Staff lower a 4.8 kg battery into a delivery drone without seeing its connector. Your part guides the pack down and keeps it from shifting.

Measure from the frame's centre and the deck's top face. The pack is 160 wide (x) and 235 long (y), centred at (0, 5), and rests on a 2 mm foam pad that lies on your part. The connector, 34 × 14 mm, stands at (0, 94) with its top 12 mm above the deck. It floats 1.2 mm each way. The pack must be in line before it touches.

The deck has M3 holes at (±87, ±98). Two 20 mm straps run down beside the pack at x ±80.6, y −62 and 66; leave them free.

Worst load is 1 g sideways, 47 N. Staff may start the pack 4 mm off. Fifty a year, in damp air.

The pack needs walls on four sides, but only short ones. I cut a 1 mm sheet of 5052-H32 by laser and fold up four lips, because this alloy bends without cracking.

The lips leave 0.5 mm of play a side, less than the connector's 1.2 mm float. They are straight to 17 mm above the deck, so the pack is in line 5 mm before it reaches the connector. Above that they flare outward by 25°, which catches a pack about 4 mm off.

The side lips are 60 mm long and lie between the straps. If one takes the whole 47 N at its straight top, the bend sees 47 × 16.5 / 10 = 78 MPa, well within this alloy. The end lips are 90 mm long.

Four ears carry the screws outside the pack, so no head presses into it. The floor has windows to save weight and an opening of 37.4 × 17.4 mm for the connector.

The part in CadQuery (millimetres):

```python
"""Battery tray."""

import math
import cadquery as cq

CLEAR = {2.5: 2.9, 3: 3.4, 4: 4.5, 6: 6.6}  # ISO 273, medium
WINDOW_R = 5
BATTERY = (160, 235, 68)
BATTERY_Y = 5
TRAY_T = 1
TRAY_PLAY = 0.5
TRAY_LIP, TRAY_FLARE, TRAY_FLARE_L = 17, 25, 8  # the lips hold the pack 5 before it meets the dock
TRAY_SCREWS, TRAY_EAR = [(x, y) for x in (-87, 87) for y in (-98, 98)], 10  # on ears, so that no screw head lies under the pack
DOCK_Y = 94
DOCK = (34, 14)
DOCK_FLOAT = 1.2

DOCK_WINDOW = tuple(size + 2 * DOCK_FLOAT + 1 for size in DOCK)


def rounded_plates(wide, long, radius, places):
    """Plates of the tray's thickness with rounded corners, centred on places."""
    return cq.Workplane("XY").pushPoints(places).rect(wide, long).extrude(TRAY_T).edges("|Z").fillet(radius)


def battery_floor(wide, long):
    """The tray's floor without its ears, with its windows and the dock's opening."""
    return (
        rounded_plates(wide, long, 8, [(0, BATTERY_Y)])
        .cut(rounded_plates(64, 80, WINDOW_R, [(x, y) for x in (-38, 38) for y in (-48, 38)]))
        .cut(rounded_plates(26, 26, WINDOW_R, [(-57, 98), (57, 98)]))
        .cut(rounded_plates(*DOCK_WINDOW, 2, [(0, DOCK_Y)]))
    )


TRAY_BEND, TRAY_TAB, TRAY_END = 1.5, 60, 90
TRAY_FLOOR = tuple(size + 2 * (TRAY_PLAY - TRAY_BEND) for size in BATTERY[:2])


def tray_floor():
    ears = (
        cq.Workplane("XY")
        .pushPoints([(x - math.copysign(TRAY_EAR / 2, x), y) for x, y in TRAY_SCREWS])
        .slot2D(2 * TRAY_EAR, TRAY_EAR)
        .pushPoints(TRAY_SCREWS)
        .circle(CLEAR[3] / 2)
        .extrude(TRAY_T)
    )
    return battery_floor(*TRAY_FLOOR).union(ears)


def tray_lip(long):
    """A bend up from z = 0 that starts at x = 0, and its flange, whose top is bent outward to guide the pack in."""
    inner, outer = TRAY_BEND, TRAY_BEND + TRAY_T

    def bend(radius):
        """The middle of the lower bend."""
        return radius * math.sin(math.radians(45)), outer - radius * math.cos(math.radians(45))

    def flare(radius, angle, along=0):
        """A point on the upper bend, or along the straight that leaves it."""
        c, s = math.cos(math.radians(angle)), math.sin(math.radians(angle))
        return inner + outer - radius * c + along * s, TRAY_LIP + radius * s + along * c

    return (
        cq.Workplane("XZ")
        .moveTo(0, 0)
        .threePointArc(bend(outer), (outer, outer))
        .lineTo(outer, TRAY_LIP)
        .threePointArc(flare(inner, TRAY_FLARE / 2), flare(inner, TRAY_FLARE))
        .lineTo(*flare(inner, TRAY_FLARE, TRAY_FLARE_L))
        .lineTo(*flare(outer, TRAY_FLARE, TRAY_FLARE_L))
        .lineTo(*flare(outer, TRAY_FLARE))
        .threePointArc(flare(outer, TRAY_FLARE / 2), (inner, TRAY_LIP))
        .lineTo(inner, outer)
        .threePointArc(bend(inner), (0, TRAY_T))
        .close()
        .extrude(long / 2, both=True)
    )


def make_battery_tray():
    tray = tray_floor()
    for k in range(4):
        lip = (
            tray_lip((TRAY_TAB, TRAY_END)[k % 2])
            .translate((TRAY_FLOOR[k % 2] / 2, 0, 0))
            .rotate((0, 0, 0), (0, 0, 1), 90 * k)
            .translate((0, BATTERY_Y, 0))
        )
        tray = tray.union(lip)
    return tray


result = make_battery_tray()
```
